A motor in a sealed round can lies on top of a sewer robot; its front end plugs into a gear case, and nothing there keeps it from sliding out again. Design the support for the rear end, which must carry the can and hold it home against 132 N of gas pressure, yet come off with a hand key when the motor is changed. The can ends in a flat face 46 mm across, from which a stub of 29.8 mm diameter stands out 12 mm, with a cable gland behind it. Taking that face and the flat roof as datums, the stub's axis is 25.75 mm above the roof, and the roof has two M5 threads, 10 mm deep, 54.5 mm to each side of the axis and 6 mm behind the face.

One plate standing on edge can do both jobs: its bore carries the stub, and its front face stops the can. It is 12 mm thick, as long as the stub, cut out of 6061 lying flat and then stood up for its two screw holes.

The bore is 30 mm, 0.2 mm free on the stub, so it slips on by hand and lets the stub lie only 0.1 mm low. The can's front fit, 0.08 mm free over 14 mm, can't set its line alone: 212 mm further back it would let the stub drop by 0.08 × 212 / 14 = 1.2 mm. The can's end face is 46 mm across and cannot pass.

Gas pushes 25.75 mm above the roof and tries to tip the plate about its rear edge, 6 mm from the screws. That pulls each with 132 × 25.75 / 6 / 2 = 283 N, little for an M5.

The feet are 12 mm high, so M5 × 20 screws reach 8 mm into the roof. From them the sides slope up to the bore and leave at least 7 mm of metal round it. Screws from above keep the key's path free.

CAD program (FreeCAD, mm):

```python
"""Can bracket, lying on its rear face: the roof is y = 0, and the face that stops the can is z = 12."""

import FreeCAD as App
import Part
from FreeCAD import Vector

METRIC = {2: (0.4, 3.8, 1.5, 2.2, 4.4), 3: (0.5, 5.5, 2.5, 3.4, 6), 4: (0.7, 7, 3, 4.5, 8), 5: (0.8, 8.5, 4, 5.5, 9.5), 6: (1, 10, 5, 6.6, 11), 8: (1.25, 13, 6, 9, 15), 10: (1.5, 16, 8, 11, 18)}
LEAD = 0.4  # lead-in of seats and spigots
RIDGE_X = 60
RIDGE = 100
MODULE = 1.5
HEAD_Z = 68
HEAD_TEETH = 55
PINION_TEETH = 22
PINION_UP = MODULE * (HEAD_TEETH + PINION_TEETH) / 2
ROLL_MOTOR_FACE = 54
ROLL_GEARHEAD = 92
CAN_LENGTH = ROLL_GEARHEAD + 10
CAN_STUB = 12
CAN_LID = 108
CAN_END = CAN_LENGTH + CAN_LID - ROLL_MOTOR_FACE
CAN_SCREWS = [(x, CAN_END + CAN_STUB / 2) for x in (-54.5, 54.5)]
Y = Vector(0, 1, 0)
Z = Vector(0, 0, 1)


def prism(corners, span):
    """An extruded polygon; a third number rounds that corner."""
    points = [Vector(c[0], c[1], span[0]) for c in corners]
    solid = Part.Face(Part.makePolygon(points + points[:1])).extrude(Z * (span[1] - span[0]))
    for x, y, radius in (c for c in corners if len(c) == 3):
        middle = Vector(x, y, (span[0] + span[1]) / 2)
        solid = solid.makeFillet(radius, [e for e in solid.Edges if e.CenterOfMass.distanceToPoint(middle) < 1e-3])
    return solid


def bore(point, normal, d, depth):
    hole = Part.makeCylinder(d / 2, depth, point, -normal)
    lead = Part.makeCone(d / 2 + LEAD, d / 2, LEAD, point, -normal)
    return hole.fuse(lead)


def screw_hole(point, normal, size, depth):
    return Part.makeCylinder(METRIC[size][3] / 2, depth, point, -normal)


up = HEAD_Z + PINION_UP - RIDGE
bracket = prism([(-RIDGE_X, 0), (RIDGE_X, 0), (RIDGE_X, 12), (40, 12, 7), (14, up + 22, 12), (-14, up + 22, 12), (-40, 12, 7), (-RIDGE_X, 12)], (0, CAN_STUB))
bracket = bracket.cut(bore(Vector(0, up, CAN_STUB), Z, 30, CAN_STUB))
for x, _ in CAN_SCREWS:
    bracket = bracket.cut(screw_hole(Vector(x, 12, CAN_STUB / 2), Y, 5, 12))

result = bracket.removeSplitter()
Part.show(result)
```
